- Swinging finger of an air gripper, from 15° outward to 5° inward. Datum: pivot centre, z toward the tip, x outward, y along the pivot.
- Turns on a 2.47 mm shaft in a slot 6.5 mm wide.
- Driven at x = -5 by a roller 3 mm across and 1.5 wide, which shifts 0.2 mm along the finger: 17 N closing, 24 N opening.
- Both fingers are to be one part, half a turn apart about the drive's centre line. Where they cross there, they share a slot 2.6 mm wide.
- Carries a roller, 4 mm across and 4 wide, at x = 4, z = -1.7, on a 2.01 x 6 mm axle; it rests on a plate below and takes 17 N.
- User's jaws: flats 4 mm apart and 6.4 wide, M2.5 holes at z = 14.2 and 8.5, tip at 17.2.
- Greased; 40,000 a year.

An offset arm, a roller pocket and a flat blade in one small piece, 40,000 times a year, pay for a metal injection mould. Stainless 420 can then be hardened for the pivot and the fork. The mould parts in the middle plane with 0.5° of draft, and the pocket opens outward and down so that a slide can draw.

The arm is 1.1 mm thick and starts 0.1 mm off the middle, so two arms take 2.4 of the 2.6 mm slot. Its fork is 3.06 mm wide. The lower tine is 0.97 mm thick up to the fork's round end. It is stressed most 0.65 mm further in, where it is 1.115 mm thick and the lever is 1.18 mm: about 17 x 1.18 / 0.228 = 88 MPa, which is little for hardened 420.

The pivot bore is reamed to 2.53 mm, which leaves room for change in hardening. The pocket is 4.2 mm wide, and the axle presses into a 2.0 mm hole in each lug. That hole may move in the quench, so the press fit needs a push-out test.

The part in FreeCAD (millimetres):

```python
"""Finger."""

import FreeCAD as App
import Part
from FreeCAD import Vector
from math import cos, radians, tan

M2_5 = (2.5, 0.45)
PIVOT_D = 2.5
FINGER_W, FINGER_L, BLADE_T, BLADE_L, ROOT_T = 6.4, 17.2, 4.0, 12.0, 4.2
JAW_HOLE_END, JAW_HOLE_PITCH, JAW_SINK = 3.0, 5.7, 3.0
TIP_R, EDGE_R, ROOT_R, HEEL_R = 0.6, 0.3, 0.8, 1.2
CROWN_R, CROWN_ANGLE = 10.0, 8  # of the tip
SEAM_W, SEAM_H = 0.2, 0.08  # the mould's parting line, at the blade's root
ROLLER_X = 4.0
ROLLER_Z = -1.7
HEEL_TOP, LUG_R = 3.3, 1.7
HUB_BOTTOM, HUB_R, LUG_FLAT = -2.6, 0.5, 0.3
POCKET_W, POCKET_TOP = 4.2, 1.4
POCKET_R, POCKET_BACK_Z = 2.15, -0.3  # nests the loose roller within the lead-in of its axle
ARM_Y, ARM_T, ARM_L, ARM_TOP = 0.1, 1.1, 6.8, 3.0
ARM_NOSE_R, ARM_ROOT_R = 2.0, 0.9
ARM_BOTTOM, FORK_W, FORK_X = -2.5, 3.06, -4.65
AXLE_HOLE = 2.0
FINGER_BORE = 2.53  # too small to grind: reamed over size to allow for hardening
FINGER_SINK, AXLE_SINK = 3.1, 2.4
DRAFT = 0.5
HEEL_X = ROLLER_X + LUG_R
JAW_HOLES = (FINGER_L - JAW_HOLE_END, FINGER_L - JAW_HOLE_END - JAW_HOLE_PITCH)


def rounded_wire(corners, y=0.0, offset=0.0):
    """The outline parallel to XZ at y, from counterclockwise ((x, z), radius) corners, grown by offset."""
    points = [Vector(x, y, z) for (x, z), _ in corners]
    arcs = []
    for i, (_, radius) in enumerate(corners):
        before = (points[i] - points[i - 1]).normalize()
        after = (points[(i + 1) % len(points)] - points[i]).normalize()
        half = before.getAngle(after) / 2
        side = 1 if before.cross(after).y < 0 else -1  # -1 at an inner corner
        bisector = (before - after).normalize()
        at = points[i] + bisector * (side * offset / cos(half))
        if radius:
            radius += side * offset
        reach = radius * tan(half)
        arcs.append((at - before * reach, at - bisector * (radius * (1 / cos(half) - 1)), at + after * reach))
    edges = []
    for i, (start, middle, end) in enumerate(arcs):
        last = arcs[i - 1][2]
        if (start - last).Length > 1e-6:
            edges.append(Part.LineSegment(last, start).toShape())
        if (end - start).Length > 1e-6:
            edges.append(Part.Arc(start, middle, end).toShape())
    return Part.Wire(edges)


def half_section(points):
    """The section of a round piece about z, from (diameter, z) corners."""
    corners = [Vector(d / 2, 0, z) for d, z in points]
    return Part.Face(Part.makePolygon(corners + corners[:1]))


def through_hole(d, length, sink):
    """The room of a hole that is countersunk at both ends, centred on the origin along z."""
    end, cone = length / 2, (sink - d) / 2
    section = half_section([(0, -end), (sink, -end), (d, cone - end), (d, end - cone), (sink, end), (0, end)])
    return section.revolve(Vector(0, 0, 0), Vector(0, 0, 1), 360)


def roller_pocket():
    """The room for the side roller, open outward and downward, with draft for the mould's slide."""
    back, out, low = ROLLER_X - POCKET_R, HEEL_X + LUG_R, ROLLER_Z - POCKET_R
    narrow, wide = POCKET_W / 2, POCKET_W / 2 + (out - back) * tan(radians(DRAFT))
    outline = rounded_wire([((back, low), 0), ((out, low), 0), ((out, POCKET_TOP), 0), ((HEEL_X, POCKET_TOP), 0),
                            ((back, POCKET_BACK_Z), POCKET_R)], -FINGER_W / 2)
    pocket = Part.Face(outline).extrude(Vector(0, FINGER_W, 0))
    plan = [Vector(x, y, -FINGER_L) for x, y in ((back, -narrow), (out, -wide), (out, wide), (back, narrow))]
    return pocket.common(Part.Face(Part.makePolygon(plan + plan[:1])).extrude(Vector(0, 0, 2 * FINGER_L)))


def finger_form(stock=0.0):
    """The finger without its holes, parted in its middle plane, with stock on its sides and in the fork."""
    root, lug, crown = ROOT_T / 2, ROLLER_Z - LUG_R, radians(CROWN_ANGLE)
    peak = FINGER_L + CROWN_R * (1 / cos(crown) - 1)
    tip = peak - root * tan(crown)
    corners = [((-root, HUB_BOTTOM), HUB_R), ((0, HUB_BOTTOM), LUG_R), ((ROLLER_X - LUG_FLAT, lug), LUG_R), ((HEEL_X, lug), LUG_R),
               ((HEEL_X, HEEL_TOP), HEEL_R), ((root, HEEL_TOP), ROOT_R), ((root, tip), TIP_R), ((0, peak), CROWN_R), ((-root, tip), TIP_R)]

    # Blade, hub and heel
    side = FINGER_W / 2 + stock
    inset = side * tan(radians(DRAFT))
    finger = Part.makeLoft([rounded_wire(corners, -side, -inset), rounded_wire(corners), rounded_wire(corners, side, -inset)], True, True)
    finger = finger.makeFillet(EDGE_R + stock, [e for e in finger.Edges if abs(e.CenterOfMass.y) > side - 1e-3])
    finger = finger.cut(roller_pocket())

    # Seam, from the blade's root over the heel
    seam = Part.Face(rounded_wire(corners, -SEAM_W / 2, SEAM_H)).extrude(Vector(0, SEAM_W, 0))
    seam = seam.common(Part.makeBox(HEEL_X - HEEL_R - SEAM_W, 2 * SEAM_W, BLADE_L / 2, Vector(0, -SEAM_W, HEEL_TOP - ROOT_R)))
    finger = finger.fuse(seam).removeSplitter()

    # Flat seats for the user's jaws
    for x in (-BLADE_T, BLADE_T):
        finger = finger.cut(Part.makeBox(BLADE_T, 2 * FINGER_W, FINGER_L, Vector(x - BLADE_T / 2, -FINGER_W, FINGER_L - BLADE_L)))

    # Forked inner arm, to one side, so that two like fingers overlap
    outline = rounded_wire([((-ARM_L, ARM_BOTTOM), HUB_R), ((-PIVOT_D / 2, ARM_BOTTOM), 0), ((-PIVOT_D / 2, ARM_TOP + ARM_ROOT_R), 0),
                            ((-BLADE_T / 2, ARM_TOP + ARM_ROOT_R), 0), ((-BLADE_T / 2, ARM_TOP), ARM_ROOT_R),
                            ((-ARM_L, ARM_TOP), ARM_NOSE_R)], ARM_Y)
    arm = Part.Face(outline).extrude(Vector(0, ARM_T, 0))
    arm = arm.makeFillet(EDGE_R, [e for e in arm.Edges
                                  if e.CenterOfMass.y > ARM_Y + ARM_T - 1e-3 and e.CenterOfMass.x < -root])
    r = FORK_W / 2 - 2 * stock
    fork = Part.Wire([
        Part.Arc(Vector(FORK_X, 0, -r), Vector(FORK_X + r, 0, 0), Vector(FORK_X, 0, r)).toShape(),
        Part.LineSegment(Vector(FORK_X, 0, r), Vector(-2 * ARM_L, 0, r)).toShape(),
        Part.LineSegment(Vector(-2 * ARM_L, 0, r), Vector(-2 * ARM_L, 0, -r)).toShape(),
        Part.LineSegment(Vector(-2 * ARM_L, 0, -r), Vector(FORK_X, 0, -r)).toShape(),
    ])
    arm = arm.cut(Part.Face(fork).extrude(Vector(0, FINGER_W, 0)))
    return finger.fuse(arm).removeSplitter()


finger = finger_form()
for z in JAW_HOLES:
    hole = through_hole(M2_5[0], BLADE_T, JAW_SINK)
    hole.Placement = App.Placement(Vector(0, 0, z), App.Rotation(Vector(0, 1, 0), 90))
    finger = finger.cut(hole)

# Pivot and roller axle
for at, d, sink in ((Vector(0, 0, 0), FINGER_BORE, FINGER_SINK), (Vector(ROLLER_X, 0, ROLLER_Z), AXLE_HOLE, AXLE_SINK)):
    hole = through_hole(d, FINGER_W, sink)
    hole.Placement = App.Placement(at, App.Rotation(Vector(1, 0, 0), 90))
    finger = finger.cut(hole)

result = finger.removeSplitter()
Part.show(result)
```
